A pallet stacker's two load-bearing legs meet its chassis and mast at one cross plate. Design that plate; 200 are needed a year. Heights are from the floor, widths from the centre line, in mm.

- Front face: two lengthwise webs, 10 thick, at 185, from height 20 to 220; side plates at 405, from 85 to 215; the fixed mast channels, from 325 to 370 off centre, standing from height 75 up; the channels' foot plates, from 190 to 375 off centre and from height 60 to 75.
- Rear face: each leg has two 15 mm bars, at 132.5 and 247.5, from height 20 to 210.
- Each leg brings 7.2 kN upward, 675 behind the rear face.
- Moving mast parts pass through or against the plate between 259 and 322 off centre, everywhere above height 75.
- Carriage parts pass 38 behind the front face. Between the slots, the carriage's crosspiece comes down over the plate to height 250.
- A height encoder mounts on the front with two M6 screws, at ±42 and height 160.
- Indoor use, painted with the chassis.

Each leg brings 7.2 kN x 675 = 4.9 kN m. Its bars stand 52.5 and 62.5 to the sides of the web that takes the pull, so the plate must carry that offset in bending. I use 30 mm S355, which leaves 8 to the passing carriage.

The plate is one plasma-cut profile, welded to the webs, side plates, fixed channels, their foot plates and the leg bars. Between the slots it is a beam from height 20 to 220, 10 taller than the leg bars, which leaves room for their upper welds. The carriage's crosspiece stops 30 above it.

Two slots, from 255 to 325 off centre and open at the top, let the moving mast parts through. Their floors lie at 70, 5 below the lowest part, with corner radii of 12. Outside them, ears rise to 365 and hold the fixed channels well above their feet.

The encoder's two M6 holes are tapped through in a jig. Edges that a hand meets are broken by 1 mm before welding.

The model, in CadQuery:

```python
"""Rear plate. Carries the legs; its ears hold the uprights, and the carriage's arms sink into its two slots."""

import cadquery as cq

FORK_Y = 190
FORK_W = 180
FORK_T = 6
RIB_T = 15
RIB_Y = FORK_W / 2 - FORK_T - RIB_T / 2
LEG_LOW = 20
CHANNEL_H = 45
OUTER_Y = 370
ARM_Y = FORK_Y + RIB_Y + RIB_T / 2
MAST_FOOT = 75
SILL_Z = 70
REAR_T, REAR_TOP, REAR_BEAM = 30, 365, 220
BODY_Y = 422

ENCODER_Z = 160
ENCODER_SCREWS = [(-42, ENCODER_Z), (42, ENCODER_Z)]

slot_in, slot_out, leg_out = ARM_Y - RIB_T - 4, OUTER_Y - CHANNEL_H, FORK_Y + FORK_W / 2
# (y, z, corner radius)
half = [
    (leg_out + 35, LEG_LOW, 0), (leg_out + 85, SILL_Z, 0), (BODY_Y, SILL_Z, 5), (BODY_Y, REAR_TOP, 45), (slot_out, REAR_TOP, 5),
    (slot_out, MAST_FOOT - 5, 12), (slot_in, MAST_FOOT - 5, 12), (slot_in, REAR_BEAM, 8)]

plate = (
    cq.Workplane("YZ")
    .polyline([(y, z) for y, z, _ in half] + [(-y, z) for y, z, _ in reversed(half)])
    .close()
    .extrude(REAR_T)
)
for y, z, radius in half:
    if radius:
        plate = (
            plate.edges("|X")
            .filter(lambda e: abs(abs(e.Center().y) - y) < 1e-3 and abs(e.Center().z - z) < 1e-3)
            .fillet(radius)
        )

screw_holes = cq.Workplane("YZ").pushPoints(ENCODER_SCREWS).circle(6 / 2).extrude(REAR_T)

result = plate.cut(screw_holes)
```
